On the left of a tracked robot an 08B chain drives the rear wheel, and this part must enclose it in grease against a flat 8 mm plate. Four countersunk M8 screws, 18 mm across their heads, lie flush in that plate on an 84 mm circle round the drive shaft, and the seal must pass outside them. From the drive shaft's axis, the wheel axle's pivot lies 150 mm back and 88 down, and the wheel's centre may sit anywhere on a circle of 3 mm radius round it; the chain reaches 44.5 mm from each sprocket's centre, its middle runs 13.5 mm from the plate, and its connecting link stands out 12.4 mm to either side. A 45 mm hub on the shaft, a 60 mm hub on the axle and two 14 mm posts, 57 back and 34 down and 70 back and 66 down, pass out through it, each with a rubber lip ring that rubs on its outer face, the axle hub's sitting on a 70 mm shoulder outside the case, with a lip 82 mm across; the track runs by 32 mm from the plate, with mud and stones, and 40 are needed a year.

Grease must stay in and grit out, so I mill the case in one piece from aluminium plate, from both faces. Anodising gives the lip rings a face that resists wear.

The room inside has end radii of 52 mm at the shaft, where the plate's screw heads reach 42 + 9 = 51 mm, and 49 mm at the wheel. There the chain reaches 44.5 + 3 = 47.5 mm, which leaves 1.5. It is 27 mm deep, so the connecting link clears plate and floor by 1.1 mm either way round. With a 3 mm floor the case is 30 mm high and passes the track by 2.

The 6 mm rim has a groove 2.8 wide and 1.5 deep, which squeezes a 2 mm O-ring by 25%. The hubs pass through openings of 46 and 67 mm, the larger one allowing for the 3 mm circle, and the posts through 15 mm. Six ears take M5 screws, whose heads are sunk to 12.5 mm above the plate.

The model, in FreeCAD:

```python
"""Left chain case. Packed with grease and sealed: by an O-ring on the inner plate, and by a V-ring on each hub and spacer that passes its floor.
x runs rearward and y up, with the drive shaft's axis at (660, 164); z = 0 lies on the plate and z points outward."""

import math
import FreeCAD as App
import Part
from FreeCAD import Vector


def polar(radius, angle, centre=(0, 0)):
    return centre[0] + radius * math.cos(math.radians(angle)), centre[1] + radius * math.sin(math.radians(angle))


def heading(a, b):
    return math.degrees(math.atan2(b[1] - a[1], b[0] - a[0]))


CLEAR = {3: 3.4, 4: 4.5, 5: 5.5, 6: 6.6, 8: 9}
BELT_T = 9
TREAD_H = 7
WHEEL_D = 120
GROUND = BELT_T + TREAD_H
ROAD_WHEEL = (153, GROUND + WHEEL_D / 2)
CHAIN_PITCH = 12.7
CHAIN_TEETH = 19
CHAIN_LINKS = 46
CHAIN_RUN, CHAIN_SLACK = (CHAIN_LINKS - CHAIN_TEETH) / 2, 0.25
FORK = CHAIN_RUN * CHAIN_PITCH - CHAIN_SLACK
DRIVE = (660, 164)
FORK_ANGLE = math.degrees(math.asin((ROAD_WHEEL[1] - DRIVE[1]) / FORK))
DRIVE_WHEEL = polar(FORK, FORK_ANGLE, DRIVE)
ECCENTRIC = 3
AXLE_PIVOT = (DRIVE_WHEEL[0] + ECCENTRIC, DRIVE_WHEEL[1])
CASE_RS, CASE_WALL, CASE_H, CASE_FLOOR, CASE_GAP = (52, 49), 6, 30, 3, 0.5  # chain case; its room clears the connecting link by 1.1 either way round
CASE_EAR = 7
CASE_EAR_REACH = 63
CASE_SCREWS_RUN = (25, 140)
CASE_GROOVE = (2.8, 1.5)
PINION_HUB = 45
SPACER_D = 14
FORK_SPACERS = [(717, 130), (730, 98)]
DRUM_BOSS = 60


def taut_band(*circles):
    """What a taut band encloses round circles (centre, radius), listed anticlockwise."""
    pairs = list(zip(circles, circles[1:] + circles[:1]))
    normals = [heading(a, b) - math.degrees(math.acos((ra - rb) / math.dist(a, b))) for (a, ra), (b, rb) in pairs]
    edges = []
    for k, ((a, ra), (b, rb)) in enumerate(pairs):
        middle = normals[k - 1] + (normals[k] - normals[k - 1]) % 360 / 2
        start, mid, end = (Vector(*polar(ra, angle, a), 0) for angle in (normals[k - 1], middle, normals[k]))
        edges.append(Part.Arc(start, mid, end).toShape())
        edges.append(Part.LineSegment(end, Vector(*polar(rb, normals[k], b), 0)).toShape())
    return Part.Face(Part.Wire(edges))


def pierce(places, diameter):
    """Round holes through the case."""
    return [Part.makeCylinder(diameter / 2, CASE_H, Vector(*p, 0)) for p in places]


CASE_ANGLE = heading(DRIVE, AXLE_PIVOT)
CASE_EARS = [(DRIVE, CASE_ANGLE + 180), (AXLE_PIVOT, CASE_ANGLE), *((polar(run, CASE_ANGLE, DRIVE), CASE_ANGLE + k * 90) for run in CASE_SCREWS_RUN for k in (-1, 1))]
CASE_SCREWS = [polar(CASE_EAR_REACH, angle, root) for root, angle in CASE_EARS]
CASE_OPENINGS = [(DRIVE, PINION_HUB + 2 * CASE_GAP), (AXLE_PIVOT, DRUM_BOSS + 2 * (ECCENTRIC + CASE_GAP))]
CASE_SEAT = 12.5  # its screws' heads, above the inner plate


def chain_room(grown=0):
    return taut_band((DRIVE, CASE_RS[0] + grown), (AXLE_PIVOT, CASE_RS[1] + grown))


def chain_case_block():
    up = Vector(0, 0, CASE_H)
    ears = [taut_band((root, 5 * CASE_EAR), (screw, CASE_EAR)).extrude(up) for (root, angle), screw in zip(CASE_EARS, CASE_SCREWS)]
    block = chain_room(CASE_WALL).extrude(up).fuse(ears).removeSplitter()
    room = chain_room()
    # the upright edges where the ears meet the wall
    corners = []
    for e in block.Edges:
        c = e.CenterOfMass
        if (abs(c.z - CASE_H / 2) < 0.1
                and any(math.dist((c.x, c.y), p) < 3 * CASE_EAR for p in CASE_SCREWS)
                and room.distToShape(e)[0] < CASE_WALL + 0.1):
            corners.append(e)
    return block.makeFillet(9, corners)


wide, deep = CASE_GROOVE
case = chain_case_block()
case = case.cut(chain_room().extrude(Vector(0, 0, CASE_H - CASE_FLOOR)))

holes = []
for centre, d in CASE_OPENINGS:
    holes += pierce([centre], d)
holes += pierce(FORK_SPACERS, SPACER_D + 2 * CASE_GAP)
holes += pierce(CASE_SCREWS, CLEAR[5])
case = case.cut(holes)

groove = chain_room((CASE_WALL + wide) / 2).extrude(Vector(0, 0, deep))
groove = groove.cut(chain_room((CASE_WALL - wide) / 2).extrude(Vector(0, 0, deep)))
case = case.cut(groove)

case = case.cut([Part.makeCylinder(5, CASE_H, Vector(*p, CASE_SEAT)) for p in CASE_SCREWS])

result = case.removeSplitter()
Part.show(result)
```
